A linear axis needs a side wall between its base and its dust strip, on the side that carries the sensors. Coordinates are from the base's underside (z), centreline (y) and free end (x).

- Spans end pieces at x 0 and 540. Their lugs have faces at y 17 and M4 threads at x 5 and 535, z 29.
- Stands on a ledge at z 21.5, against a rim at y 16.95.
- The slider passes inside: to y 14.7 up to z 35.2, then to y 11 up to z 48.3, where its table spreads over the wall.
- A steel strip 29 wide lies at z 47.5, held by a magnet strip 2.5 x 1.5.
- Sensors 4.7 thick, range 2.5, are set anywhere along z 40.2 with M2 nuts (4 across flats, 1.6 thick). Their target passes at y 25.
- An M3 set screw at x 12, z 29 is turned from outside.
- 1,000 a year.

Strip seat, sensor slot and wall all run the full length, so one extruded 6063 section gives them together, and only holes are milled.

The wall is 2 mm thick with its outer face at y 19. A sensor then ends at 23.7, which leaves 1.3 mm to its target. The T-slot has a 2.3 mm mouth and a 4.3 mm nut room, so M2 nuts slide but cannot turn. Once the cover is on, they enter through a 10 mm window near the drive end. Behind the slot the section thickens inward to y 14.5, above the slider's shoulder.

The top shelf reaches in to y 11.5, 0.5 mm from the slider, with a rebate that sets the magnet flush at 47.5. A 4.5 mm hole at x 12 admits the set screw and its key.

At 539.4 mm the cover has 0.3 mm free at each end. Two screws hold it, so the long span must not be leaned on.

The part in FreeCAD (millimetres):

```python
"""Far cover."""

import FreeCAD as App
import Part
from FreeCAD import Vector

PX = Vector(1, 0, 0)
NY = Vector(0, -1, 0)
CLEAR = {2: 2.2, 2.5: 2.7, 3: 3.4, 4: 4.5}
LENGTH = 540
LEDGE_Z = 21.5
COVER_Y, COVER_T, TOP_Z = 19, 2, 47.5
SLIT_Y, HEAD_Y, HEAD_Z, LIP_Z = 11.5, 14.5, 36.4, 44.5
SLOT_Z, SLOT_MOUTH, SLOT_LIP = 40.2, 2.3, 1
SLOT_H, SLOT_DEPTH = 4.3, 3.2  # T-slot for ISO 4032 M2 nuts
NUT_WINDOW_X, NUT_WINDOW_L = 533.5, 10
COVER_SCREW_X, COVER_GAP = 5, 0.3
MAGNET_W, MAGNET_H = 2.5, 1.5
AXIS_Z = 29
LOCK_X = 12


def edges_at(shape, *points):
    """The lengthwise edges at the given (y, z) corners."""
    return [e for e in shape.Edges
            if any(abs(e.CenterOfMass.y - y) + abs(e.CenterOfMass.z - z) < 1e-3 for y, z in points)]


def cover_profile(length):
    inner, lip, floor = COVER_Y - COVER_T, COVER_Y - SLOT_LIP, COVER_Y - SLOT_DEPTH
    rebate_y, rebate_z = SLIT_Y + MAGNET_W + 0.1, TOP_Z - MAGNET_H
    points = [Vector(COVER_GAP, y, z) for y, z in (
        (inner, LEDGE_Z), (COVER_Y, LEDGE_Z), (COVER_Y, TOP_Z), (rebate_y, TOP_Z), (rebate_y, rebate_z), (SLIT_Y, rebate_z),
        (SLIT_Y, LIP_Z), (HEAD_Y, LIP_Z), (HEAD_Y, HEAD_Z), (inner, HEAD_Z))]
    body = Part.Face(Part.makePolygon(points + points[:1])).extrude(PX * length)
    body = body.makeFillet(1, edges_at(body, (COVER_Y, TOP_Z)))
    body = body.makeFillet(0.6, edges_at(
        body, (COVER_Y, LEDGE_Z), (SLIT_Y, LIP_Z), (HEAD_Y, LIP_Z), (HEAD_Y, HEAD_Z), (inner, HEAD_Z)))
    mouth = Part.makeBox(length, COVER_Y - floor, SLOT_MOUTH, Vector(COVER_GAP, floor, SLOT_Z - SLOT_MOUTH / 2))
    slot = Part.makeBox(length, lip - floor, SLOT_H, Vector(COVER_GAP, floor, SLOT_Z - SLOT_H / 2))
    return body.cut(mouth).cut(slot)


def nut_window():
    y, r = COVER_Y - SLOT_LIP, SLOT_H / 2
    x0, x1 = NUT_WINDOW_X - NUT_WINDOW_L / 2, NUT_WINDOW_X + NUT_WINDOW_L / 2
    a, b = Vector(x0 + r, y, SLOT_Z - r), Vector(x1 - r, y, SLOT_Z - r)
    c, d = Vector(x1 - r, y, SLOT_Z + r), Vector(x0 + r, y, SLOT_Z + r)
    wire = Part.Wire([
        Part.LineSegment(a, b).toShape(),
        Part.Arc(b, Vector(x1, y, SLOT_Z), c).toShape(),
        Part.LineSegment(c, d).toShape(),
        Part.Arc(d, Vector(x0, y, SLOT_Z), a).toShape(),
    ])
    return Part.Face(wire).extrude(Vector(0, 2 * SLOT_LIP, 0))


COVER_SCREWS = [(COVER_SCREW_X, AXIS_Z), (LENGTH - COVER_SCREW_X, AXIS_Z)]

cover = cover_profile(LENGTH - 2 * COVER_GAP)
for x, z in COVER_SCREWS:
    cover = cover.cut(Part.makeCylinder(CLEAR[4] / 2, COVER_T, Vector(x, COVER_Y, z), NY))
cover = cover.cut(nut_window())
cover = cover.cut(Part.makeCylinder(CLEAR[4] / 2, COVER_T, Vector(LOCK_X, COVER_Y, AXIS_Z), NY))  # for the lock screw

result = cover.removeSplitter()
Part.show(result)
```
